- Stands between a cabinet's top and the first joint of a six-axis arm.
- Datum: arm axis, z = 0 at the top face that meets the joint. The cabinet's plate lies at z −22.2.
- Below: four M8 threads on a 132 circle; two 8 mm dowels on the same circle, midway between threads, standing 10 mm proud.
- Above: the joint's flange, 116 across, with a pilot 110.9 in diameter and 5.5 long. It hangs on ten M4 screws on a 100 circle that stand in this piece. A radial M3 screw, 3 below the top face, clocks it.
- A cable comes up the middle through a 30 hole.
- Load: 170 N m of tipping, 157 N m of twist.
- Splashes possible. Fifty a year.

Everything here but the holes is round, so I turn the foot from thick 6061 tube and drill it in one set-up; then the cross hole follows.

The flange is 149 across and 10 thick. The arm tips any way round, and pulls hardest along a diagonal of the screws: 170 / 0.132 = 1290 N on one M8. A cone blends the 116 neck into the flange, and is spot-faced to 15 at each hole so that the 13 mm heads sit flat.

One dowel sits in an 8.03 reamed hole. The other stands in a radial slot 9 long, and only stops turning; two round holes would fight over small errors in spacing.

On top, a recess of 111 takes the pilot. The mouth outside it stands back by 0.2, so the joint seats only on the recess floor, right under its screws. The M4 threads are 7.1 deep. An 86 bore leaves the cable free and 5 mm of metal inside the threads.

The model, in FreeCAD:

```python
"""Foot."""

import math
import FreeCAD as App
import Part
from FreeCAD import Vector

SHOULDER_H = 89.2
SPIGOT = 5.5
PORT_RELIEF = 0.2  # a connection seats only on the floor of its pilot recess, under its screws, and the mouth stands back
PORT_THREAD = 7.1
ALIGN_Z = -3
ALIGN_HOLE = 3.1
ALIGN_SEAT = 6.5
ALIGN_SINK = 0.4

LARGE_CENTRE, LARGE_PORT_R, LARGE_PILOT_R = 67, 58, 55.5
LARGE_BOLT_R, LARGE_BOLTS, LARGE_M = 50, 10, 4
FOOT_D, FOOT_T, FOOT_CIRCLE, FOOT_PIN = 149, 10, 132, 8
FOOT_CONE_D, FOOT_CONE_H, FOOT_SEAT = 140, 5.5, 15
FOOT_PIN_HOLE, FOOT_SLOT_L = FOOT_PIN + 0.03, 9  # one dowel places the foot; the other stands in a radial slot, and only clocks it
FOOT_H = SHOULDER_H - LARGE_CENTRE
PITCH = {2.5: 0.45, 3: 0.5, 4: 0.7, 5: 0.8, 6: 1, 8: 1.25, 10: 1.5}
TAP_DRILL = {2.5: 2.05, 3: 2.5, 4: 3.3, 5: 4.2, 6: 5, 8: 6.8, 10: 8.5}


def circle_of(radius, count, start=0):
    angles = [math.radians(start + 360 * k / count) for k in range(count)]
    return [Vector(radius * math.cos(a), radius * math.sin(a), 0) for a in angles]


def turned(*points):
    """A solid of revolution about z through corners (r, z)."""
    corners = [Vector(r, 0, z) for r, z in points]
    face = Part.Face(Part.makePolygon(corners + corners[:1]))
    return face.revolve(Vector(0, 0, 0), Vector(0, 0, 1), 360)


def rod(d, z0, z1, at=Vector(0, 0, 0)):
    return Part.makeCylinder(d / 2, abs(z1 - z0), at + Vector(0, 0, min(z0, z1)))


def tapped(m, top, depth, at):
    """A blind thread down from top, drilled two pitches deeper."""
    return [rod(m, top, top - depth, at),
            rod(TAP_DRILL[m], top - depth, top - depth - 2 * PITCH[m], at)]


def lead_in(d, top, size):
    """A chamfer at the mouth of a hole that runs down from top."""
    return Part.makeCone(d / 2, d / 2 + size, size, Vector(0, 0, top - size))


def port_face():
    """Relieved mouth, pilot recess, threads and alignment hole of a connection; the flange's shoulder is z = 0."""
    tools = [rod(2 * LARGE_PORT_R + 2, -PORT_RELIEF, 0),
             rod(2 * LARGE_PILOT_R, -SPIGOT, 0),
             lead_in(2 * LARGE_PILOT_R, -PORT_RELIEF, 0.4)]
    for at in circle_of(LARGE_BOLT_R, LARGE_BOLTS, 180 / LARGE_BOLTS):
        tools += tapped(LARGE_M, -SPIGOT, PORT_THREAD, at)
    seat_x = LARGE_PORT_R - ALIGN_SINK
    tools.append(Part.makeCylinder(ALIGN_SEAT / 2, 2, Vector(seat_x, 0, ALIGN_Z), Vector(1, 0, 0)))
    tools.append(Part.makeCylinder(ALIGN_HOLE / 2, 4, Vector(seat_x - 4, 0, ALIGN_Z), Vector(1, 0, 0)))
    return tools


def foot_slot():
    r = FOOT_PIN_HOLE / 2
    y0 = FOOT_CIRCLE / 2 - (FOOT_SLOT_L / 2 - r)
    y1 = FOOT_CIRCLE / 2 + (FOOT_SLOT_L / 2 - r)
    z = -FOOT_H
    edges = [Part.LineSegment(Vector(r, y0, z), Vector(r, y1, z)).toShape(),
             Part.Arc(Vector(r, y1, z), Vector(0, y1 + r, z), Vector(-r, y1, z)).toShape(),
             Part.LineSegment(Vector(-r, y1, z), Vector(-r, y0, z)).toShape(),
             Part.Arc(Vector(-r, y0, z), Vector(0, y0 - r, z), Vector(r, y0, z)).toShape()]
    return Part.Face(Part.Wire(edges)).extrude(Vector(0, 0, FOOT_H))


flange = FOOT_T - FOOT_H
plate = turned((0, -FOOT_H), (FOOT_D / 2 - 0.5, -FOOT_H), (FOOT_D / 2, 0.5 - FOOT_H),
               (FOOT_D / 2, flange - 1), (FOOT_D / 2 - 1, flange), (0, flange))
neck = turned((0, flange), (FOOT_CONE_D / 2, flange), (LARGE_PORT_R, flange + FOOT_CONE_H),
              (LARGE_PORT_R, 0), (0, 0))

# The screw and dowel seats cut only the neck, down to the top of the plate
for at in circle_of(FOOT_CIRCLE / 2, 4, 45) + circle_of(FOOT_CIRCLE / 2, 2, 90):
    neck = neck.cut(rod(FOOT_SEAT, flange - 1, 1, at))

foot = plate.fuse(neck)
tools = [rod(2 * 43, -FOOT_H, 0)] + port_face()
tools += [rod(8.5, -FOOT_H, 0, at) for at in circle_of(FOOT_CIRCLE / 2, 4, 45)]
tools.append(rod(FOOT_PIN_HOLE, -FOOT_H, 0, Vector(0, -FOOT_CIRCLE / 2, 0)))
tools.append(foot_slot())
for tool in tools:
    foot = foot.cut(tool)

result = foot.removeSplitter()
Part.show(result)
```
